Two alike, facing each other, grip steel fittings 18 to 23 mm wide; that makes 800 a year.

They slide in a hardened rail. Heights are from its underside, and y from the gripper's middle plane. The T-slot runs along y to ±36.5 mm. It is 13 mm wide from 2.5 to 6.5 high, with a 10 mm mouth up to the rail's top at 9.

A lever drives each one from below: a round tip, Ø4 and 7.8 mm wide, at height 4. With the tip at y = 15 the gripping face stands at y = 9.5. From there it moves 1.5 mm inward and 3.4 mm outward.

The grip is up to 66 N, at up to 22 mm above the rail, millions of times, in grease. Users will want to screw on shaped fingers of their own.

Gripping high above the rail tips the jaw: 66 N × 27 mm = 1.8 N m. A long foot answers that best. Between the other jaw and the rail's end there is room for 28 mm, which turns the moment into about 95 N near each end of the foot.

The foot is 12.6 mm wide and has 0.04 mm of play above and below. More play would show at the fingertip. Sole and ledges must keep that fit for millions of strokes, so I mill the jaw from 42CrMo4, harden the foot and grind the sliding faces. The rail's lip runs only 0.08 mm from the neck, and a wheel can't finish so sharp a corner. So each ledge has a groove along the neck, 0.4 mm wide and 0.3 mm deep below the ground face, in which the wheel runs out. A thin disc cutter mills it from the side before hardening. That leaves 0.98 mm of ledge to bear on the lip.

A cross pocket 4.08 mm wide, open below, takes the lever's tip and lets it rise and fall as it swings.

The finger is 8 mm thick and 9.84 mm wide and ends 24 mm above the rail. Two M4 threads through it, 9 mm apart, hold shaped fingers. Even across the lower hole the grip makes only about 14 MPa.

The model, in build123d:

```python
"""Jaw. The foot is hardened. Its sole and ledges, which take the grip's moment, are ground and run in grease.

The rail's underside is at z = 126. y = 0 is the finger's middle, 13.5 from the gripper's middle plane when the lever's tip
is at 15 from it; +y leads away from the other jaw.
"""

from build123d import *

GRIP_Z = (77.5, 126)
LEVER_PIVOT = (15, 118.5)
LEVER_TIP = 4
RAIL_SLOT = (13, 4, 10)
RAIL_FLOOR = 2.5
JAW_Y, JAW_SLIDE, JAW_STEP, FINGER_T, JAW_TIP, JAW_HOLES, JAW_PLAY = 13.5, 20, 136.3, 8, 159, (144, 153), 0.04
JAW_FOOT, JAW_SIDE_PLAY = (-11.5, 16.5), 0.08  # its ends within the rail, from the finger's middle
JAW_RELIEF = (0.4, 0.3)  # width and depth of the groove in each ledge, along the neck, where the grinding wheel runs out


def far(x, y, z=0):
    """A place that looks to the far side."""
    return Pos(x, y, z) * Rot(-90, 0, 0)


ORIGIN = Location()


def block(x, y, z, edge=0, along=None, at=ORIGIN):
    """A box between these limits, with all its edges rounded, or those along one axis."""
    with BuildPart() as body:
        with Locations((min(x), min(y), min(z))):
            Box(abs(x[1] - x[0]), abs(y[1] - y[0]), abs(z[1] - z[0]), align=Align.MIN)
        if edge:
            fillet(body.edges().filter_by(along) if along else body.edges(), edge)
    return at * body.part


def both(half):
    return -half, half


def turned(*profile):
    """A solid of revolution about z from corners (diameter, z); a third number chamfers the corner, or rounds it if negative."""
    with BuildPart() as body:
        with BuildSketch(Plane.XZ) as section:
            Polygon(*[(d / 2, z) for d, z, *_ in profile], align=None)
            for d, z, size in (corner for corner in profile if len(corner) == 3):
                corner = section.vertices().sort_by_distance((d / 2, z, 0))[0]
                chamfer(corner, size) if size > 0 else fillet(corner, -size)
        revolve(axis=Axis.Z)
    return body.part


def disc(d, z0, z1, bore=0):
    return turned((bore, z0), (d, z0), (d, z1), (bore, z1))


def cut(tool, places=(ORIGIN,)):
    add([at * tool for at in places], mode=Mode.SUBTRACT)


def drilled(places, d, depth):
    """Holes from each place into the work: through, or flat-bottomed."""
    cut(disc(d, -depth, 0), places)


stock = 0

(wide, high, mouth_w), floor = RAIL_SLOT, GRIP_Z[1] + RAIL_FLOOR
half, pocket = mouth_w / 2 - JAW_SIDE_PLAY, LEVER_PIVOT[0] - JAW_Y
with BuildPart() as jaw:
    add(block(both(wide / 2 - 0.2), JAW_FOOT, (floor + JAW_PLAY - stock, floor + high - JAW_PLAY + stock)))
    cut(block(both(half + JAW_RELIEF[0]), JAW_FOOT, (floor + high - JAW_PLAY - JAW_RELIEF[1], floor + high + 1)))  # the neck fills all but the grooves
    add(block(both(half), JAW_FOOT, (floor + 1, floor + high + 2)))
    add(block(both(half), both(JAW_SLIDE / 2), (floor + 1, JAW_STEP)))
    add(block(both(half), both(FINGER_T / 2), (floor + 1, JAW_TIP)))
    cut(block(both(wide), both(LEVER_TIP / 2 + JAW_PLAY), (floor - 1, floor + high + 0.2)), [Pos(0, pocket)])
    drilled([far(0, FINGER_T / 2, z) for z in JAW_HOLES], 4, FINGER_T)

result = jaw.part
```
